- The first toothed piece on the motor of a small three-stage gearbox that turns a robot vacuum's side brush.
- Datum: the motor's mounting face, z along the shaft.
- Shaft: 2 mm steel, ending at z = 8, with a knurl 2.04 mm across from z = 1.6 to 7.7. The piece must hold on it without a key or screw.
- The gearbox lid ends at z = 1.5.
- Mating wheel: plastic, 36 teeth, module 0.5, 20° pressure angle, profile shift -0.3, on 12 mm centres, z = 2.8 to 4.8. The ratio is 3:1.
- Torque 1.1 mN m at 4,800 rpm; 5 mN m when the brush is jammed.
- Greased, closed case.
- 400,000 a year.

A 3:1 ratio on 36 teeth needs 12 teeth, which also fits the 12 mm centres at module 0.5. Twelve plain teeth would be undercut at the root. A shift of +0.3 just avoids that and balances the wheel's -0.3, so the centre distance holds.

The load is small: 5 / 3 = 1.7 N at a tooth, about 5 MPa. Grip on the shaft matters more. The bore is 2.0 mm, pressed on the 2.04 mm knurl. Brass keeps that grip when the motor warms, where a plastic pinion would slowly relax. About 1.5 mm of metal remains between bore and tooth root.

It is 3.5 mm wide and sits from z = 1.8 to 5.3. That clears the lid by 0.3 mm and covers the 2 mm wheel with at least 0.5 mm to spare on each side. Free-cutting bar is turned, bored and hobbed.

CAD program (build123d, mm):

```python
"""Brush pinion. Drawn from its own end face: z = 0 to 3.5 here is z = 1.8 to 5.3 from the motor's mounting face. Both ends are alike."""

import math
from functools import cache
from build123d import *

def sin(degrees):
    return math.sin(math.radians(degrees))


def cos(degrees):
    return math.cos(math.radians(degrees))


def tan(degrees):
    return math.tan(math.radians(degrees))


def polar(radius, angle, start=(0, 0)):
    return start[0] + radius * cos(angle), start[1] + radius * sin(angle)


DRAFT = 1
FINE_MODULE = 0.5
SHIFT = 0.3
BACKLASH = 0.1
PINION_Z = 12
PINION_W = 3.5
BRUSH_MOTOR = (24.4, 12.3, 6, 1.2, 2, 8, 8.5, 2)


def prism(face, z0, z1, draft=DRAFT, r=0):
    """The outline at z0, drawn to z1 and narrowing by the draft; r rounds the edges at z1."""
    face = face if face.normal_at().Z > 0 else -face
    high = abs(z1 - z0)
    solid = Solid.extrude_taper(face, (0, 0, high), draft) if draft else Solid.extrude(face, (0, 0, high))
    if r:
        solid = solid.fillet(r, solid.faces().sort_by(Axis.Z)[-1].edges())
    return Pos(0, 0, z0) * (solid if z1 > z0 else solid.mirror(Plane.XY))


def cone(d0, d1, z0, z1, at=(0, 0)):
    plane = Plane((*at, z0), x_dir=(1, 0, 0), z_dir=(0, 0, z1 - z0))
    return Solid.make_cylinder(d0 / 2, abs(z1 - z0), plane) if d0 == d1 else Solid.make_cone(d0 / 2, d1 / 2, abs(z1 - z0), plane)


def listed(shapes):
    return shapes if isinstance(shapes, list) else [shapes]


def pad(faces, z0, z1, draft=DRAFT, within=None, r=0):
    solids = [prism(face, z0, z1, draft, r) for face in listed(faces)]
    add([part for solid in solids for part in (solid & within).solids()] if within else solids)


def holes(points, d, mouth, end, lead_in=0):
    way = math.copysign(lead_in, end - mouth)
    add([cone(d, d, mouth, end, at) for at in points], mode=Mode.SUBTRACT)
    if lead_in:
        add([cone(d + 2 * lead_in, d, mouth, mouth + way, at) for at in points], mode=Mode.SUBTRACT)


def teeth(module, count, shift):
    """Involute teeth, 20 degrees, one of them on +x."""
    pitch = module * count / 2
    base, root, tip = pitch * cos(20), pitch - module * (1.25 - shift), pitch + module * (1 + shift)
    involute = lambda r: math.degrees(math.tan(a := math.acos(min(base / r, 1))) - a)
    half = lambda r: math.degrees((module * (math.pi / 2 + 2 * shift * tan(20)) - BACKLASH / 2) / (2 * pitch)) + involute(pitch) - involute(r)
    radii, edges = (root, (max(root, base) + tip) / 2 - module / 4, tip), []
    for k in range(count):
        a, step = 360 * k / count, 360 / count
        edges.append(Edge.make_three_point_arc(*[polar(r, a - half(r)) for r in radii]))
        edges.append(Edge.make_three_point_arc(*[polar(tip, a + t * half(tip)) for t in (-1, 0, 1)]))
        edges.append(Edge.make_three_point_arc(*[polar(r, a + half(r)) for r in radii[::-1]]))
        edges.append(Edge.make_three_point_arc(polar(root, a + half(root)), polar(root, a + step / 2), polar(root, a + step - half(root))))
    return Face(Wire(edges))


def pinion(module, shaft):
    with BuildPart() as gear:
        pad(teeth(module, PINION_Z, SHIFT), 0, PINION_W, 0)
        holes([(0, 0)], shaft, 0, PINION_W)
    return gear.part


@cache
def make_brush_pinion():
    return pinion(FINE_MODULE, BRUSH_MOTOR[4])


result = make_brush_pinion()
```
